Cover for the long edge of a mobile robot's load deck. It closes the gap from the deck down to a recessed waist and holds a range sensor. y is from the robot's middle line, heights are from the floor, and x = 0 is mid-length.

- End covers begin at x = ±488 mm. Their outer face runs through y = 450 at height 420, 446.4 at 488 and 438.4 at 496 mm; continue it.
- Deck plate: underside at 496 mm, M5 threads at y = 418, x = ±140 and ±420, reached only from below.
- Waist panel: top at 399 mm, outer face at y = 365. Hide the gap above it without touching it when the deck sags.
- Sensor: 18 mm body at x = 0, height 452 mm, square to the face, with M4 screws 40 mm to each side.
- People lean on it.
- 600 a year, painted.

The section is the same along the whole length, so one folded sheet does it without a forming tool. Aluminium 5052 in 2 mm folds well and is light.

The sheet is 974 mm long, 1 mm short of each end cover. From a top flange under the deck it follows the given profile down to 420 mm, then slopes inward to 402 mm and returns to y = 360. That covers the waist panel's top edge by 5 mm and leaves 3 mm above it for the deck's sag. The folds also stiffen the face against someone leaning on it.

The flange has four 5.5 mm holes at the deck's threads. Under each, the return has an 11 mm hole that passes screw and driver, so these four screws show neither from the side nor from above.

An 18.5 mm hole and two of 4.5 mm take the sensor. They are cut in the flat, before folding.

The part in CadQuery (millimetres):

```python
"""Rim side, drawn on the robot's left, where y is negative; turned half round, it fits the right."""

import math
import cadquery as cq

WIDTH = 900
SIDE = WIDTH / 2
SEAM_X = 488
GAP = 1
SKIN = 2
DRAFT = 3  # degrees that the end covers' face leans
LEAN = math.tan(math.radians(DRAFT))
SOFFIT_Z, RIM_Z, RIM_TOP, RIM_CHAMFER = 402, 420, 496, 8
RIM_CREASE = RIM_TOP - RIM_CHAMFER
RIM_LEAN = (RIM_CREASE - RIM_Z) * LEAN
BUTTON_Z = 452
SENSOR_D, SENSOR_PITCH = 18, 80
RIM_SCREWS, RIM_SCREW_IN, RIM_FLANGE, RIM_RETURN, DRIVER_HOLE = (-420, -140, 140, 420), 32, 45, 90, 11
CLEAR = {3: 3.4, 4: 4.5, 5: 5.5, 6: 6.6, 8: 9, 10: 11}  # ISO 273 clearance holes


def folded(points, thickness=SKIN):
    """The section of a folded sheet. The points run along one face with the metal on their left; a third number is the inner radius."""
    face = [cq.Vector(*p[:2]) for p in points]
    ways = [(b - a).normalized() for a, b in zip(face, face[1:])]
    left = [cq.Vector(-w.y, w.x) for w in ways]
    back = [face[0] + left[0] * thickness, *[p + (a + b) * (thickness / (1 + a.dot(b))) for p, a, b in zip(face[1:], left, left[1:])], face[-1] + left[-1] * thickness]
    section = cq.Sketch().polygon([*face, *back[::-1], face[0]])
    for k in range(1, len(points) - 1):
        radius = points[k][2] if len(points[k]) > 2 else thickness
        outer, inner = (face[k], back[k]) if ways[k - 1].cross(ways[k]).z > 0 else (back[k], face[k])
        for corner, r in ((inner, radius), (outer, radius + thickness)):
            section = section.reset().vertices(cq.selectors.NearestToPointSelector(corner.toTuple())).fillet(r)
    return section.reset()


def rim_flank(x):
    """The rim's leaning left face, with its normal outward."""
    return cq.Plane(origin=(x, -SIDE + (BUTTON_Z - RIM_Z) * LEAN, BUTTON_Z), xDir=(1, 0, 0), normal=(0, -1, LEAN))


points = [(-SIDE + RIM_FLANGE, RIM_TOP), (-SIDE + RIM_LEAN + RIM_CHAMFER, RIM_TOP), (-SIDE + RIM_LEAN, RIM_CREASE), (-SIDE, RIM_Z),
          (-SIDE + RIM_Z - SOFFIT_Z, SOFFIT_Z), (-SIDE + RIM_RETURN, SOFFIT_Z)]
screws = [(x, -SIDE + RIM_SCREW_IN) for x in RIM_SCREWS]

result = (
    cq.Workplane("YZ")
    .placeSketch(folded(points))
    .extrude(SEAM_X - GAP, both=True)
    .copyWorkplane(cq.Workplane("XY", origin=(0, 0, RIM_TOP)))
    .pushPoints(screws)
    .hole(CLEAR[5], 2 * SKIN)
    .copyWorkplane(cq.Workplane("XY", origin=(0, 0, SOFFIT_Z + SKIN)))
    .pushPoints(screws)
    .hole(DRIVER_HOLE, 2 * SKIN)
    .copyWorkplane(cq.Workplane(rim_flank(0)))
    .pushPoints([(0, 0)])
    .hole(SENSOR_D + 0.5, 2 * SKIN)
    .pushPoints([(-SENSOR_PITCH / 2, 0), (SENSOR_PITCH / 2, 0)])
    .hole(CLEAR[4], 2 * SKIN)
)
```
